In a tool changer, a shaft passes its spline from one pinion to another 170 mm away; between them this fixed part must hold the shaft's angle from 10 to 102 mm of a 155 mm descent, yet leave it free to turn at both ends. Measured from midway between the pinions, the raised spline lies from 29 to 89 mm: six teeth, 11.96 wide and 52 across on a 45 shaft, pointed over 5 mm at each end. The part sits in a 78 mm housing bore, located by a 10 mm dowel from the side, in line with one tooth of the descending spline, and carries a 68 mm bush for each pinion, 17 mm deep behind a 3 mm rim; the pinions are 40 wide over their cheeks and need 0.3 mm of end play on each side. It may see 247 N m, in grease; 200 a year.

The room between the pinions sets the length: 170 - 40 - 2 x 3.3 = 123.4 mm. I turn the part from 42CrMo4, broach the slots right through and grind the outside to 77.96 for a sliding fit.

The slots occupy only the middle 56 mm. Their upper end, at +28, stops 1 mm short of the raised spline, so the shaft can turn there. They grip the full-width teeth from 6 to 112 mm of descent, which covers the range asked for. Slots of 12 mm leave 0.04 mm of play.

Beyond the slots the bore opens to 68 mm for the pinion bushes. The dowel enters a 10 mm deep hole in the side. At 247 N m it carries 247,000 / 39 = 6.3 kN, about 81 MPa in shear.

The model, in FreeCAD:

```python
"""Spline guide."""

import FreeCAD as App
import Part
from FreeCAD import Vector

CHEEK_W = 40
SPLINES = 6
SPLINE_ROOT = 46
SPLINE_W = 12
SLOT_SPAN = 53
SLIP = 0.04
BORE = 78
RACK_X = (108, 278)
CARRIER_D = 68
BUSH_RIM_T = 3
END_PLAY = 0.3
GEAR_ROOM = CHEEK_W / 2 + END_PLAY + BUSH_RIM_T
GUIDE_L = RACK_X[1] - RACK_X[0] - 2 * GEAR_ROOM
GUIDE_SLOT_L = 56
DOWEL_HOLE_D = 9.98
DOWEL_FLOOR = 29


def land(d, start, end, first=0.0, last=0.0):
    """One diameter with a chamfer at each end; negative chamfers open a bore."""
    return [(d - 2 * first, start)] * bool(first) + [(d, start + abs(first)), (d, end - abs(last))] + [(d - 2 * last, end)] * bool(last)


GUIDE = (land(BORE - SLIP, -GUIDE_L / 2, GUIDE_L / 2, 1, 1),
         land(CARRIER_D, -GUIDE_L / 2, -GUIDE_SLOT_L / 2, -0.5) + land(SPLINE_ROOT, -GUIDE_SLOT_L / 2, GUIDE_SLOT_L / 2) + land(CARRIER_D, GUIDE_SLOT_L / 2, GUIDE_L / 2, 0, -0.5))


def half_section(outside, inside):
    """The face that a turned outline is revolved from."""
    points = [Vector(d / 2, 0, z) for d, z in outside + inside[::-1]]
    return Part.Face(Part.makePolygon(points + points[:1]))


part = half_section(*GUIDE).revolve(Vector(0, 0, 0), Vector(0, 0, 1), 360)

slot = Part.makeBox(SLOT_SPAN, SPLINE_W, GUIDE_L, Vector(-SLOT_SPAN / 2, -SPLINE_W / 2, -GUIDE_L / 2))
for i in range(SPLINES // 2):
    part = part.cut(slot.rotated(Vector(0, 0, 0), Vector(0, 0, 1), i * 360 / (SPLINES // 2)))

part = part.cut(Part.makeCylinder(DOWEL_HOLE_D / 2, BORE / 2 - DOWEL_FLOOR, Vector(DOWEL_FLOOR, 0, 0), Vector(1, 0, 0)))

result = part.removeSplitter()
Part.show(result)
```
